To trim our underwater vehicle we move steel weights along its belly, and they should all come off together from below. Design the carrier; 20 a year.

It closes an opening in the aluminium floor of the vehicle's cradle. With x aft from the hull's front end and y to starboard, the opening runs from x = 74.5 to 246.5 and from y = -44 to 30. M3 threads surround it at x = 83, 160.5 and 238, on y = -49 and 35. Rubber feet end at x = 70 and start again at 253, and they hold the floor's underside 4 mm off the deck.

The weights are coated stainless bars, 15 x 72 x 12 mm and 0.1 kg each, with an M4 thread in the middle. They lie crosswise, centred on y = -7, and stand up through the opening. We want as many positions as will fit, any of them empty or full. Sea and fresh water.

With every place taken the weights come to 1.1 kg, or 11 N, so a plain sheet will do. The 4 mm under the floor sets its thickness: 3 mm leaves 1 mm above the deck, with every screw countersunk flush. Acetal sheet doesn't corrode and keeps the steel weights off the aluminium. It is laser-cut, then drilled and countersunk.

A 15 mm bar at a pitch of 15.5 mm leaves half a millimetre between neighbours. Eleven places fit, from x = 83 to 238, and the end bars clear the opening by 1 mm. Each has a hole for an M4 countersunk screw from below, so one weight can be moved without touching the others.

The plate is 178 × 94 mm. It overlaps the opening by 10 mm at the sides, where its six M3 screws are, but only 3 mm at the ends, which keeps it clear of the feet.

CAD program (FreeCAD, mm):

```python
"""Ballast plate. Comes off from below with the weights on it. Its underside is z = 0."""

import FreeCAD as App
import Part
from FreeCAD import Vector

CLEAR = {2.5: 2.7, 3: 3.4, 4: 4.5, 5: 5.5, 6: 6.6}  # clearance holes
SINK = 2.24  # countersink across a thread's diameter, ISO 10642
SHEET_T = 3
TRIM_SIZE, TRIM_Y, TRIM_FIRST, TRIM_PITCH, TRIM_STATIONS = (15, 72, 12), -7, 83, 15.5, 11  # set to port against the fittings to starboard
TRIM_X = [TRIM_FIRST + k * TRIM_PITCH for k in range(TRIM_STATIONS)]
HATCH_PLAY, HATCH_RIM = 1, (3, 10)  # the ballast plate shuts a hatch in the cradle's floor from below


def panel(x0, y0, x1, y1, radius, thickness):
    """A plate with rounded corners between two corners, up from z = 0."""
    box = Part.makeBox(x1 - x0, y1 - y0, thickness, Vector(x0, y0, 0))
    corners = [e for e in box.Edges if e.BoundBox.ZLength > thickness / 2]
    return box.makeFillet(radius, corners)


def hole(x, y, d, depth, sink):
    """A drilled hole up from z = 0, with a 90 degree countersink."""
    sink_depth = (sink - d) / 2
    countersink = Part.makeCone(sink / 2, d / 2, sink_depth, Vector(x, y, 0))
    shank = Part.makeCylinder(d / 2, depth - sink_depth, Vector(x, y, sink_depth))
    return countersink.fuse(shank)


def hatch(rim=(0, 0)):
    """Corners (x0, y0, x1, y1) of the opening round the trim weights, grown by a rim."""
    x, y = (size / 2 + HATCH_PLAY + grow for size, grow in zip(TRIM_SIZE, rim))
    return TRIM_X[0] - x, TRIM_Y - y, TRIM_X[-1] + x, TRIM_Y + y


def hatch_screws():
    return [(x, y) for x in TRIM_X[:: TRIM_STATIONS // 2] for y in hatch((0, HATCH_RIM[1] / 2))[1::2]]


def ballast_screws():
    """Countersunk from below, into the cradle and into the weights, as {thread: places}."""
    return {3: hatch_screws(), 4: [(x, TRIM_Y) for x in TRIM_X]}


plate = panel(*hatch(HATCH_RIM), 4, SHEET_T)
for d, places in ballast_screws().items():
    for x, y in places:
        plate = plate.cut(hole(x, y, CLEAR[d], SHEET_T + 1, d * SINK))

result = plate
Part.show(result)
```
